A mobile robot brakes, turns and gets carried about, and its battery has to stay put yet come out by hand.

Requirements, from the centre of the battery's place on the floor panel:
- Battery: 34 x 105 x 24 mm, 180 g, corners slightly rounded.
- It is held down by a bought hook-and-loop strap, 20 mm wide and 1.2 mm thick, which goes right round it.
- The holder sits on a flat plywood floor. Two M3 screws come up through the floor at 60 mm on either side, along the battery's length, and take lock nuts on top.
- Across the battery's width, motor brackets and a circuit board leave at least 20.5 mm free on each side of the centre.
- Indoor use, two a year.

The battery needs a shallow box with a way for a strap underneath. Two a year makes that a print, and PETG is tough enough to be knocked about.

The inside is 34.6 x 105.6 mm, which leaves 0.3 mm on each side of the battery. The walls are 2 mm thick and the rim stands 12 mm high. That stops the battery from sliding, while its upper half stays free to grasp.

The strap has to pass below the battery although the tray lies flat on the plywood. A groove 21 mm wide and 1.4 mm deep crosses the underside, and both long walls are open over the same 21 mm, so the strap rises close against the battery. The floor is 3.6 mm thick so that 2.2 mm remain above the groove.

A 12 mm wide tongue runs out at each end to the screws at ±60 mm. There a lock nut clears the end wall by about 2 mm. The tray prints on its floor, with support only in the groove.

CAD program (build123d, mm):

```python
"""Battery tray."""

from build123d import *

UP = (Align.CENTER, Align.CENTER, Align.MIN)
CLEAR = {1.6: 1.8, 2.5: 2.9, 3: 3.4, 4: 4.5}  # clearance holes, ISO 273
BATTERY = (34, 105, 24)
TRAY_FLOOR, TRAY_WALL, TRAY_RIM, TRAY_PLAY, TRAY_BOLTS = 3.6, 2, 12, 0.3, 120
STRAP_W, STRAP_T = 20, 1.2

wide, long = BATTERY[0] + 2 * TRAY_PLAY, BATTERY[1] + 2 * TRAY_PLAY
with BuildPart() as tray:
    with BuildSketch():
        RectangleRounded(wide + 2 * TRAY_WALL, long + 2 * TRAY_WALL, TRAY_WALL)
    extrude(amount=TRAY_RIM)
    with BuildSketch():
        SlotCenterToCenter(TRAY_BOLTS, 12, rotation=90)
    extrude(amount=TRAY_FLOOR)
    with Locations((0, 0, TRAY_FLOOR)):
        Box(wide, long, TRAY_RIM, align=UP, mode=Mode.SUBTRACT)
    with GridLocations(wide + STRAP_W - 2 * TRAY_PLAY, 0, 2, 1):  # the strap's way round the floor
        Box(STRAP_W, STRAP_W + 1, TRAY_RIM, align=UP, mode=Mode.SUBTRACT)
    Box(wide, STRAP_W + 1, STRAP_T + 0.2, align=UP, mode=Mode.SUBTRACT)
    with GridLocations(0, TRAY_BOLTS, 1, 2):
        Hole(CLEAR[3] / 2)

result = tray.part
```
